A robot vacuum's floor roller needs a housing that floats over the floor. Datum: the roller's axis, y = 0, z = 17.5 above the floor; x left, y aft.

- Roller: 37 mm across, x -51 to 52.5. Its end cap, 38.2 across, has its back at x -59.75; both enter from below, 4 further toward -x than they run.
- Gear case: lies on a face at x 57. Its 20 mm boss enters 4.2 on the axis; 2.2 mm screws at (y, z) 25.2, 17.5 and -11.5, 39.9. Peak torque 0.07 N m.
- Pivot: saddles 4.3 wide at y -36, z 17.5, |x| 41.2 to 48.5. Lift 3°, between stops at |x| 50: y -28, z 14.5 and y -48, z 13.9.
- Dirt outlet: a soft sleeve, bore 39.6 x 15.6, centred on x 18, z 25.5, y 23 to 27.
- Floor guard: seats at z 7; its hooks catch at |x| 43.5, |y| 22.5, z 17.5.
- 200,000 a year.

One ABS moulding does it all: tunnel, gearbox mount, pivot and outlet. At this volume, slides for the outlet and the drive end are worth their tooling.

The tunnel is 38.6 mm inside and 42 outside. That leaves 0.8 mm round the roller, close enough to carry dirt round to the outlet. It is open below, and its inner end face, at x -64.7 at the bottom, leaves at least 4.5 mm behind the end cap for the 4 mm shift.

Two arms at x ±50, 2.6 mm wide, run forward to 4 mm trunnions. A 3° lift raises the roller by 36 x sin 3° = 1.9 mm. The arms run on past the pivot, so their tails meet the upper stop.

The gear case's screws are 43 mm apart, so 0.07 N m puts only 1.6 N on each.

The outlet is 36 x 12 mm inside a neck of 40 x 16. A barb 0.4 mm proud keeps the stretched sleeve on. Small ledges at the parting height give the guard's hooks their hold.

CAD program (build123d, mm):

```python
"""Roller frame."""

import math
from build123d import *

DRAFT = 0.6  # degrees; the arms, the guard's ledges and the gear case's seat are drawn without it
WALL = 2
SMALL_PILOT = 1.75
FINE = 0.5
PINION_T = 12
ROLLER_Z = 17.5
CHAMBER_R = 19.3
FRAME_R = 21
FRAME_X = (-66.5, 57)
FRAME_BOTTOM = 7
FRAME_PIVOT_Y = -36
FRAME_ARM_X = 50
LATCH_X = 43.5
STEP_T, STEP_PINION_T, DRIVE_T, DRIVE_MODULE = 60, 22, 28, 0.7
STEP_AT = FINE * (PINION_T + STEP_T) / 2
DRIVE_AT = STEP_AT + DRIVE_MODULE * (STEP_PINION_T + DRIVE_T) / 2
ROLLER_MOTOR_ANGLE = 58.6
CASE_EARS = [(22.4, 21.5), (22.4, -21.5)]
THROAT, THROAT_Y = (0, 36, 19.5, 31.5), 27


def polar(r, degrees, about=(0, 0)):
    return about[0] + r * math.cos(math.radians(degrees)), about[1] + r * math.sin(math.radians(degrees))


def poly(*corners):
    """A sketch through corners (x, y) or (x, y, corner radius)."""
    points = [c[:2] for c in corners]
    clockwise = sum(a[0] * b[1] - b[0] * a[1] for a, b in zip(points, points[1:] + points[:1])) < 0
    face = Face(Wire.make_polygon(points[::-1] if clockwise else points))
    for x, y, *radius in corners:
        if any(radius):
            face = face.fillet_2d(radius[0], [face.vertices().sort_by_distance((x, y, 0))[0]])
    return face


def rect(x0, x1, y0, y1, r=0):
    return poly((x0, y0, r), (x1, y0, r), (x1, y1, r), (x0, y1, r))


def disc(d, at=(0, 0)):
    return Face(Wire.make_circle(d / 2, Plane((*at, 0))))


def hull(*circles):
    """The outline that a belt takes round circles (x, y, r), given anticlockwise."""
    normals = [math.degrees(math.atan2(b[1] - a[1], b[0] - a[0]) - math.acos((a[2] - b[2]) / math.dist(a[:2], b[:2]))) for a, b in zip(circles, circles[1:] + circles[:1])]
    edges = []
    for k, (x, y, r) in enumerate(circles):
        start, after = normals[k - 1], circles[(k + 1) % len(circles)]
        sweep = (normals[k] - start) % 360
        edges.append(Edge.make_three_point_arc(*(polar(r, start + sweep * t, (x, y)) for t in (0, 0.5, 1))))
        edges.append(Edge.make_line(polar(r, normals[k], (x, y)), polar(after[2], normals[k], after[:2])))
    return Face(Wire(edges))


def prism(sketch, z0, z1, draft=DRAFT, on=Plane.XY):
    """The sketch extruded from z0 to z1, narrowing by the draft as it goes."""
    solid = Solid.extrude(Pos(0, 0, z0) * sketch, (0, 0, z1 - z0))
    if draft:
        sides = [f for f in solid.faces() if abs(f.normal_at().Z) < 0.5]
        solid = solid.draft(sides, Plane((0, 0, z0), z_dir=(0, 0, z1 - z0)), draft)
    return on.location * solid


def along_x(sketch, x0, x1, draft=0):
    return prism(sketch, x0, x1, draft, Plane.YZ)


def along_y(sketch, y0, y1, draft=0):
    return prism(sketch, -y0, -y1, draft, Plane.XZ)


def block(x0, x1, y0, y1, z0, z1):
    return Solid.make_box(x1 - x0, y1 - y0, z1 - z0, Plane((x0, y0, z0)))


def pad(*solids):
    add(list(solids))


def cut(*solids):
    add(list(solids), mode=Mode.SUBTRACT)


def both(*solids):
    return [*solids, *(s.mirror(Plane.YZ) for s in solids)]


ROLLER_MOTOR = polar(DRIVE_AT, ROLLER_MOTOR_ANGLE, (0, ROLLER_Z))
GEAR_CASE = Plane((FRAME_X[1], *ROLLER_MOTOR), x_dir=(0, *polar(-1, ROLLER_MOTOR_ANGLE)), z_dir=(1, 0, 0)).location
FRAME_BOSSES = [tuple((GEAR_CASE * Pos(*p)).position)[1:] for p in CASE_EARS]


def frame_room():
    """The roller's chamber, open to the floor."""
    r = CHAMBER_R
    section = disc(2 * r, (0, ROLLER_Z)) + poly((-r, ROLLER_Z), (r, ROLLER_Z), (r + 0.25, 0), (-r - 0.25, 0))
    return along_x(section.face(), -70, 70) & prism(rect(FRAME_X[0] + 1.8, FRAME_X[1] - 1.8, -30, 30), 0, 45)


def frame_ports():
    """The throat, the seat of the gear case, and the pilots for its screws."""
    x = FRAME_X[1]
    return [along_y(rect(*THROAT, 2), THROAT_Y + 1, 8, DRAFT), along_x((disc(20.3, (0, ROLLER_Z)) + rect(-5, 5, 5, ROLLER_Z)).face(), x - 3, x), *(along_x(disc(SMALL_PILOT, p), x, x - 6, DRAFT) for p in FRAME_BOSSES)]


x0, x1 = FRAME_X
r = FRAME_R
with BuildPart() as frame:
    pad(along_x(disc(2 * r, (0, ROLLER_Z)), x0, x1) & prism(rect(x0, x1 + 5, -30, 30), ROLLER_Z, 45))
    pad(prism(rect(x0, x1 + 5, -r, r), ROLLER_Z, FRAME_BOTTOM) & block(-70, x1, -30, 30, 0, 30))
    pad(prism(rect(THROAT[0] - WALL, THROAT[1] + WALL, 5, THROAT_Y), ROLLER_Z, THROAT[3] + WALL))
    barb = rect(THROAT[0] - WALL - 0.4, THROAT[1] + WALL + 0.4, THROAT_Y - 1.2, THROAT_Y)  # keeps the soft throat on
    pad(prism(barb, ROLLER_Z, THROAT[3] + WALL + 0.4), prism(barb, ROLLER_Z, ROLLER_Z - 0.4, 0))
    for side in (1, -1):  # trailing arms with their trunnions, and ledges for the guard's latches
        pad(*both(prism(rect(FRAME_ARM_X - 1.3, FRAME_ARM_X + 1.3, FRAME_PIVOT_Y - 12, -20), ROLLER_Z, ROLLER_Z + 3 * side, 0)))
        pad(*both(block(LATCH_X - 4, LATCH_X + 4, side * 21.5 - 1, side * 21.5 + 1, ROLLER_Z - 2.5, ROLLER_Z)))
    pad(*both(along_x(disc(4, (FRAME_PIVOT_Y, ROLLER_Z)), 41.5, FRAME_ARM_X)))
    (y0, z0), (y1, z1) = FRAME_BOSSES
    pad(along_x(hull((y0, z0, 2.4), (y0 - 5, z0, 2.4)), x1 - 8, x1), along_x(hull((y1, z1, 2.3), (y1 + 0.3, z1 - 6, 2.8)), x1 - 7, x1) & prism(rect(x1 - 7, 70, -30, 30), 25, 50))
    cut(frame_room(), *frame_ports())

result = frame.part
```
